Four ink tanks ride beside the sliding head of a printer, on the far side from the carriage plate. This part carries their rack across the head. Take x from the plate's face (negative is away from it), y toward the wall from the lift rail, z from the head's mid-height.

- Carriage plate: M4 threads at y −52 and 2, z 112 and 138. It ends at y −65 and at z 150.
- Head: fills x −97 to −13 and z ±75, and slides along y. Screw heads and a lid add 2.7 on its outer side, and a screw head near its tail adds 1.7 on top. With the head right back, lamp leads stand on its top from y 16 onward.
- Rack: its wall lies at x −104, from y −216, with its underside at z −36. M3 threads at y −67, −117 and −167, z −22.

Rack, tanks and ink weigh about 1.1 kg, and the carriage stops at 8.9 m/s². 200 a year.

The way from plate to rack leads up, over the head and down, so I bend one Z-like strip of sheet: an upstand on the plate, a roof, and a leg outside the head. It is 5052-H32, laser cut and anodised.

At 3 mm thick, the leg lies between x −104 and −101, and 1.3 mm stays free beside the head's screws. The rack's M3 screws are countersunk on that side for the same reason; the sink is 1.7 mm deep. The roof's underside at z 80 clears the head by 5 mm, and the screw head on top of it by 3.3 mm.

The load is 1.1 × (9.81 + 8.9) = 21 N, about 122 mm out from the plate: 2.5 N m. The saddle's own 0.49 kg, about 64 mm out, adds 0.6 N m, which makes 3.1 N m. If only the 75 mm of roof beside the plate carried it, the bending stress would be about 28 MPa, before the twist from the overhanging rack.

The saddle runs from y −216 to 10, short of the lamp leads. Past the plate's edge the upstand continues as a tapering rib, which stiffens the overhanging roof.

The part in CadQuery (millimetres):

```python
"""Tank saddle. Carries the ink rack over the sliding head."""

import cadquery as cq

CLEAR = {3: 3.4, 4: 4.5, 5: 5.5, 6: 6.6, 8: 9}
SINK = {3: 6.72, 4: 8.96, 5: 11.2, 6: 13.44, 8: 17.92}  # ISO 10642 heads
CAR_Y = (-65, 98)
CAR_Z = (-196, 150)
SADDLE_T, SADDLE_X, SADDLE_Y, SADDLE_ROOF, SADDLE_SCREWS = 3, -104, (-216, 10), 80, [(y, z) for y in (-52, 2) for z in (112, 138)]
RACK_Z = (-36, 10)
TANK_YS = (-42, -92, -142, -192)
RACK_SCREWS = [((a + b) / 2, -22) for a, b in zip(TANK_YS, TANK_YS[1:])]


def corners(*points):
    """The edges along y nearest to the corners (x, z)."""
    middle = sum(SADDLE_Y) / 2
    a, b = [cq.selectors.NearestToPointSelector((x, middle, z)) for x, z in points]
    return a + b


t, roof = SADDLE_T, SADDLE_ROOF + SADDLE_T / 2
under, top = roof - t / 2, roof + t / 2

# Sheet bent at its corners with an inside radius of t
saddle = (
    cq.Workplane("XZ", origin=(0, SADDLE_Y[1], 0))
    .polyline([
        (SADDLE_X, RACK_Z[0]),
        (SADDLE_X, top),
        (-t, top),
        (-t, CAR_Z[1]),
        (0, CAR_Z[1]),
        (0, under),
        (SADDLE_X + t, under),
        (SADDLE_X + t, RACK_Z[0]),
    ])
    .close()
    .extrude(SADDLE_Y[1] - SADDLE_Y[0])
    .edges(corners((SADDLE_X + t, under), (-t, top)))
    .fillet(t)
    .edges(corners((SADDLE_X, top), (0, under)))
    .fillet(2 * t)
)

slope = (
    cq.Workplane("YZ", origin=(-t, 0, 0))
    .polyline([(SADDLE_Y[0], roof + 22), (CAR_Y[0], CAR_Z[1]), (SADDLE_Y[0], CAR_Z[1])])
    .close()
    .extrude(t)
)

result = (
    saddle.cut(slope)
    .copyWorkplane(cq.Workplane("YZ"))
    .pushPoints(SADDLE_SCREWS)
    .hole(CLEAR[4])
    # Clearance holes for ISO 10642 screws
    .copyWorkplane(cq.Workplane("YZ", origin=(SADDLE_X + t, 0, 0)))
    .pushPoints(RACK_SCREWS)
    .cskHole(CLEAR[3], SINK[3], 90)
)
```
